One shaft drives both rollers on a side of a machine skate. A gear wheel turns it, and its own teeth mesh with two roller gears on opposite sides.

Distances run outboard from the inner bearing's free face:
- Inner bearing: 25 mm bore, 0 to 22 mm.
- Gear wheel: 27 to 80 mm, with a hexagonal bore 34 mm across flats; tooth force 17 kN.
- Outer bearing: 40 mm bore, 91 to 119 mm. It locates the shaft.
- Roller gears: 33 teeth, module 3, 20 degrees, 126 to 156 mm, centre distance 88.5 mm, ratio 33:26.
- A guard sheet stands at 159 mm.
- Loose spacers fill the gaps between these parts. A washer with an M8 screw clamps the row from the inner end.
- Torque 890 N·m, a third more at peak. One roller may take it all, with 24 kN at the teeth.
- 600 a year, greased.

The ratio asks for 26 teeth, which are 84 mm over the tips. Cut on the shaft itself, they need no joint in the short space beside the bearing. The shaft is turned from 16MnCr5, the 32 mm wide pinion is hobbed and crowned by 0.015 mm, which is too little to draw, and the whole is case-hardened but for the M8 thread, which is masked; the journals are ground.

Every diameter steps down from the pinion, so all loose parts slide on from the other end: a 48 mm collar as the stop, the 40 mm seat, the hexagon and the 25 mm journal. The shaft ends 0.5 mm inside the inner bearing, so the washer clamps the row and not the shaft.

The hexagon's outboard end is the weak section. There 840 N·m of bending gives 204 MPa and the torque 122 MPa of shear, or about 295 MPa combined. At peak it is 390 MPa, under the 440 MPa or more at which the core yields.

CAD program (CadQuery, mm):

```python
"""Countershaft, drawn about z, which points outboard.

z = 0 is its inner end, 0.5 mm outboard of the inner bearing's free face.
Names in _X count from the skate's middle, 76 mm inboard of that face.
"""

import math
import cadquery as cq

WALL = 20
ROLLER_BEARING = (40, 80, 28)  # BS2-2208, the sealed 22208: bore, outside, width
FINAL_STAGE = (3, 20)
BACKLASH, HOB_TIP = 0.15, 0.2  # the hob's corner radius is in modules
PINION_TEETH = 26
MOTOR_PLATE_X, MOTOR_PLATE_T, BEARING_PLATE_X, BEARING_PLATE_T = 73, 25, 158, 20
GAP_X = MOTOR_PLATE_X + MOTOR_PLATE_T
NOSE_LIP = 3
TAIL_BEARING = (25, 47, 22)
JOURNAL_PRESS = 0.01
WHEEL_X, WHEEL_W = 103, 53
PINION_X, PINION_W = 201, 32
COLLAR_D = 48
SHAFT_SETBACK = 0.5
HEX_AF = 34
HEX_PLAY = 0.15
HEX_CORNERS_D = 38.5
PITCH = {3: 0.5, 4: 0.7, 5: 0.8, 6: 1, 8: 1.25, 10: 1.5, 12: 1.75}
END_THREAD = 19


def section(*points):
    """Half the section of a round piece, from (radius, height) corners; a third number breaks that corner."""
    corners = []
    for before, corner, after in zip(points[-1:] + points[:-1], points, points[1:] + points[:1]):
        here = cq.Vector(*corner[:2])
        corners += [here + (cq.Vector(*p[:2]) - here).normalized() * corner[2] for p in (before, after)] if corner[2:] else [here]
    return cq.Workplane("XZ").polyline(corners).close()


def teeth(count, module, pressure):
    """The outline of a hobbed spur gear, with a tooth on +x."""
    pitch_r, angle, step = module * count / 2, math.radians(pressure), 2 * math.pi / count
    base_r, tip_r = pitch_r * math.cos(angle), pitch_r + module
    corner, reach = HOB_TIP * module, (1.25 - HOB_TIP) * module
    land = math.pi * module / 4 + BACKLASH / 2 - reach * math.tan(angle) - corner / math.cos(angle)
    involute = lambda a: math.tan(a) - a
    half = lambda r: (math.pi * module / 2 - BACKLASH) / (2 * pitch_r) + involute(angle) - involute(math.acos(base_r / r))
    at = lambda r, a: (r * math.cos(a), r * math.sin(a))

    def cut_by_corner(normal):
        shift = reach / math.tan(normal)
        x, y = shift + corner * math.cos(normal), pitch_r - reach - corner * math.sin(normal)
        return math.hypot(x, y), step / 2 - math.atan2(x, y) + (shift - land) / pitch_r

    root = [cut_by_corner(angle + (math.pi / 2 - angle) * share) for share in (1, 0.5, 0.25, 0.1, 0)]
    (root_r, root_half), low_r = root[0], root[-1][0]
    flank = [root[-1]] + [(r, half(r)) for r in ((low_r + pitch_r) / 2, pitch_r, (pitch_r + tip_r) / 2, tip_r)]
    outline = cq.Workplane("XY").moveTo(*at(root_r, -root_half))
    for k in range(count):
        middle = k * step
        outline = (
            outline
            .spline([at(r, middle - a) for r, a in root[1:]], includeCurrent=True)
            .spline([at(r, middle - a) for r, a in flank[1:]], includeCurrent=True)
            .threePointArc(at(tip_r, middle), at(tip_r, middle + half(tip_r)))
            .spline([at(r, middle + a) for r, a in flank[-2::-1]], includeCurrent=True)
            .spline([at(r, middle + a) for r, a in root[-2::-1]], includeCurrent=True)
            .threePointArc(at(root_r, middle + step / 2), at(root_r, middle + step - root_half))
        )
    return outline.close()


def tapping(size, depth):
    """A blind tapped hole that runs up from z = 0, with its drilled end."""
    core, drilled = (size - PITCH[size]) / 2, depth + 3 * PITCH[size]
    return section(
        (0, 0), (size / 2, 0), (size / 2, depth), (core, depth), (core, drilled), (0, drilled + 0.6 * core)
    ).revolve(360, (0, 0, 0), (0, 1, 0))


NOSE_L = BEARING_PLATE_T + WALL
NOSE_BEARING_X, TAIL_X = BEARING_PLATE_X + NOSE_L - NOSE_LIP - ROLLER_BEARING[2], GAP_X - TAIL_BEARING[2]
SHAFT_X = TAIL_X + SHAFT_SETBACK
SHAFT_STEPS = [x - SHAFT_X for x in (WHEEL_X + SHAFT_SETBACK, NOSE_BEARING_X + ROLLER_BEARING[2], PINION_X, PINION_X + PINION_W)]
HEX_END = SHAFT_STEPS[0] + WHEEL_W + SHAFT_SETBACK

journal, seat, corners = (TAIL_BEARING[0] + JOURNAL_PRESS) / 2, (ROLLER_BEARING[0] + JOURNAL_PRESS) / 2, HEX_CORNERS_D / 2
wheel, shoulder, pinion, end = SHAFT_STEPS

# What is milled off the round shaft to leave a hexagon.
off_hexagon = (
    cq.Workplane("XY", origin=(0, 0, wheel))
    .circle(seat)
    .polygon(6, (HEX_AF - HEX_PLAY) / math.cos(math.pi / 6))
    .extrude(HEX_END - wheel)
)

shaft = (
    section(
        (0, 0),
        (journal, 0, 1),
        (journal, wheel),
        (corners, wheel, 2.5),
        (corners, HEX_END),
        (seat, HEX_END + 2),
        (seat, shoulder),
        (COLLAR_D / 2, shoulder),
        (COLLAR_D / 2, pinion),
        (0, pinion),
    )
    .revolve(360, (0, 0, 0), (0, 1, 0))
    .union(teeth(PINION_TEETH, *FINAL_STAGE).extrude(end - pinion).translate((0, 0, pinion)))
    .cut(off_hexagon)
    .cut(tapping(8, END_THREAD))
)

result = shaft
```
